We need a blank for the label with the machine-readable code on a servo motor's side; the print is added separately. It goes on the painted stator stack, a flat face 54 mm long between two castings. The face is 35.4 mm high between the corner notches, with edges rounded by 1 mm. The rear casting leans in slightly from the stack, and the front one lies about 0.2 mm below the stack's face where they meet, so the label must not bridge onto them.

The surface is a pile of thin steel sheets under paint, so it is finely striped rather than smooth. It gets hot, up to roughly 100 °C, and is splashed and wiped with oily rags. The code should be as large as the face sensibly allows, because fitters scan it in dark machine frames. One per motor, 15,000 a year, stuck on by hand at the end of the line.

Paper would soak up oil, and a metal plate, which could be glued on too, would cost more and gain nothing here. Self-adhesive polyester film stands the heat and the wiping. At 0.15 mm it is thin enough to follow the striped surface. It is cut on a steel-rule die.

The length is 51 mm on a 54 mm face. That leaves 3 mm in all, which is what hand placing needs to keep the label off the castings. The height is 25.5 mm, so about 5 mm of the 35.4 mm face stays free above and below, and the long edges keep well away from the rounded ones, where film starts to lift. A square code of over 20 mm fits, with room for text beside it.

The corners are rounded to 2 mm, because a sharp corner is the first thing a rag catches.

CAD program (build123d, mm):

```python
"""Code label."""

from build123d import *

LABEL_T = 0.15
CODE_LABEL = (51, 25.5)


def mirrored(corners):
    """The corners of one side, and back along their mirror image in Y."""
    return [*corners, *[(x, -y, *radius) for x, y, *radius in reversed(corners)]]


def quartered(corners):
    """The corners of the first quadrant, mirrored into the other three."""
    return mirrored([*corners, *[(-x, y, *radius) for x, y, *radius in reversed(corners)]])


def outline(*corners):
    """A closed outline through corners (x, y) or (x, y, radius)."""
    with BuildSketch() as sketch:
        Polygon(*[corner[:2] for corner in corners], align=None)
        for x, y, radius in (corner for corner in corners if len(corner) == 3):
            fillet(sketch.vertices().sort_by_distance((x, y, 0))[0], radius)
    return sketch.sketch


def label_corners(width, height):
    return quartered([(width / 2, height / 2, 2)])


with BuildPart() as label:
    extrude(outline(*label_corners(*CODE_LABEL)), LABEL_T)

result = label.part
```
